A cutting wheel sits under a half-round steel hood. This part finishes the hood's open edge and holds a removable side guard.

Measured from the wheel's axle:
- The hood is 370 mm in radius outside and 360 mm inside, with straight ends down to 56 mm below the axle. The part is welded on its edge.
- The wheel, 330.3 mm in radius over its teeth, is fitted and removed sideways through the opening.
- Six M12 weld studs hold the guard, which weighs about 7 kg. Their heads, 24 mm across and 3.7 mm high, lie on the inner face and must not touch the hood.
- Chips and stones strike the guard; the machine shakes.
- 300 are needed each year.

The space for this flange is narrow: the wheel must pass inside it, and the stud heads must fit between the opening and the hood.

A width of 37 mm leaves an opening of 333 mm radius, 2.7 mm more than the teeth need. The studs stand on a 346 mm radius. Their heads then reach from 334 to 358 mm, so they bear fully on the flange with 1 mm to spare, and clear the hood by 2 mm.

The six studs are 36° apart, from one end of the half circle to the other, which is about 217 mm along the arc. Their holes are 12.3 mm, close enough to place each stud for welding.

The part is a flat 6 mm S235 half ring, laser-cut in one piece with its straight ends, and painted after it is welded to the hood.

The model, in FreeCAD:

```python
"""Hood rim."""

from math import cos, radians, sin
import FreeCAD as App
import Part
from FreeCAD import Vector

HOOD_R = 370
SKIRT = 56
RIM_T = 6
RIM_W = 37
RIM_HOLE = 12.3
STUD_R = 346
STUDS = 6


def polar(r, angle):
    return r * cos(radians(angle)), r * sin(radians(angle))


STUD_PLACES = [polar(STUD_R, 180 * k / (STUDS - 1)) for k in range(STUDS)]

inner_r = HOOD_R - RIM_W

outer_arc = Part.Arc(Vector(HOOD_R, 0, 0), Vector(0, HOOD_R, 0), Vector(-HOOD_R, 0, 0))
left_skirt = Part.makePolygon([
    Vector(-HOOD_R, 0, 0),
    Vector(-HOOD_R, -SKIRT, 0),
    Vector(-inner_r, -SKIRT, 0),
    Vector(-inner_r, 0, 0),
])
inner_arc = Part.Arc(Vector(-inner_r, 0, 0), Vector(0, inner_r, 0), Vector(inner_r, 0, 0))
right_skirt = Part.makePolygon([
    Vector(inner_r, 0, 0),
    Vector(inner_r, -SKIRT, 0),
    Vector(HOOD_R, -SKIRT, 0),
    Vector(HOOD_R, 0, 0),
])

outline = Part.Wire(
    [outer_arc.toShape()] + left_skirt.Edges + [inner_arc.toShape()] + right_skirt.Edges
)
rim = Part.Face(outline).extrude(Vector(0, 0, RIM_T))

for x, y in STUD_PLACES:
    rim = rim.cut(Part.makeCylinder(RIM_HOLE / 2, RIM_T + 2, Vector(x, y, -1)))

result = rim
Part.show(result)
```
